Eight soft tubes, 3.2 mm thick, come down in an arch to a row of eight needles that moves up and down and sideways. Something must lead them straight onto the needles, so that the arch doesn't tug at the barbs.

The needles stand 9 mm apart. The moving head's flat plate lies 30 mm behind their row and has two M4 threads, 92 mm apart and centred on the row, 32 mm above the barbs' tips. The same part carries a small optical sensor in front of the row, which looks straight down at the plates. It is 31 mm wide and 11 mm thick, and has two M3 screws 25.4 mm apart that reach 5 mm in. Tubes and sensor lead pull with 10 N at most. Reagent may drip on it. Twenty a year.

Here a plain block does everything: 110 x 42 x 12 mm, milled from 6061 and black anodised against drips.

Eight 3.6 mm holes at 9 mm pitch guide the tubes with 0.4 mm of play, enough to thread them through by hand and still hold them upright over the barbs.

The block reaches from the head plate to 12 mm in front of the needles. Two 4.5 mm holes run through its full depth for long M4 screws, so it comes off from the front. They lie 46 mm from the middle, outside the outermost tubes.

The sensor screws to the front face, centred on the row, so it looks down 17.5 mm in front of the needles' middle. Its M3 threads are 6 mm deep and drilled to 7.5, which leaves 2.7 mm to the tube holes. A pull of 10 N is nothing to a section like this.

CAD program (FreeCAD, mm):

```python
"""Tube comb."""

import FreeCAD as App
import Part
from FreeCAD import Vector


def row(count, pitch):
    return [(k - (count - 1) / 2) * pitch for k in range(count)]


PITCH = {3: 0.5, 4: 0.7, 5: 0.8, 6: 1, 8: 1.25, 10: 1.5, 16: 2}
TAP_DRILL = {3: 2.5, 4: 3.3, 5: 4.2, 6: 5, 8: 6.8, 10: 8.5, 16: 14}
CLEAR = {3: 3.4, 4: 4.5, 5: 5.5, 6: 6.6, 8: 9, 10: 11}
AXIS_Z = 40
TABLE_Z = 80
WELL_PITCH = 9
NEEDLE_Y = -200
Z_AXIS_Y = NEEDLE_Y + 80
HEAD_T = 10
BAR_L = 110
BAR_NOSE = 12
BAR_SCREW_X = row(2, 92)
EYE_SCREWS = 25.4
COMB_H = 12
TUBE_HOLE = 3.6
Y = Vector(0, 1, 0)
Z = Vector(0, 0, 1)


def holes(points, normal, d, depth):
    """Holes into the face that looks along normal. A tapped through hole is drawn at its major diameter."""
    return [Part.makeCylinder(d / 2, depth, p, normal * -1) for p in points]


def tapped(points, normal, d, depth):
    """Blind threads, drilled three pitches deeper."""
    return holes(points, normal, d, depth) + holes(points, normal, TAP_DRILL[d], depth + 3 * PITCH[d])


def rounded(w, h, r, height, corner):
    """Block with round upright edges."""
    block = Part.makeBox(w, h, height, corner)
    upright = [e for e in block.Edges if e.BoundBox.ZLength > height / 2]
    return block.makeFillet(r, upright)


BAR_REACH = Z_AXIS_Y - (TABLE_Z - AXIS_Z) - HEAD_T - NEEDLE_Y  # from the head plate to the needles
NEEDLE_ROW = row(8, WELL_PITCH)

comb = rounded(BAR_L, BAR_REACH + BAR_NOSE, 3, COMB_H, Vector(-BAR_L / 2, -BAR_NOSE, -COMB_H / 2))
cutters = holes([Vector(x, 0, COMB_H / 2) for x in NEEDLE_ROW], Z, TUBE_HOLE, COMB_H)
cutters += holes([Vector(x, -BAR_NOSE, 0) for x in BAR_SCREW_X], Y * -1, CLEAR[4], BAR_REACH + BAR_NOSE)
cutters += tapped([Vector(x, -BAR_NOSE, 0) for x in row(2, EYE_SCREWS)], Y * -1, 3, 6)
for cutter in cutters:
    comb = comb.cut(cutter)

result = comb.removeSplitter()
Part.show(result)
```
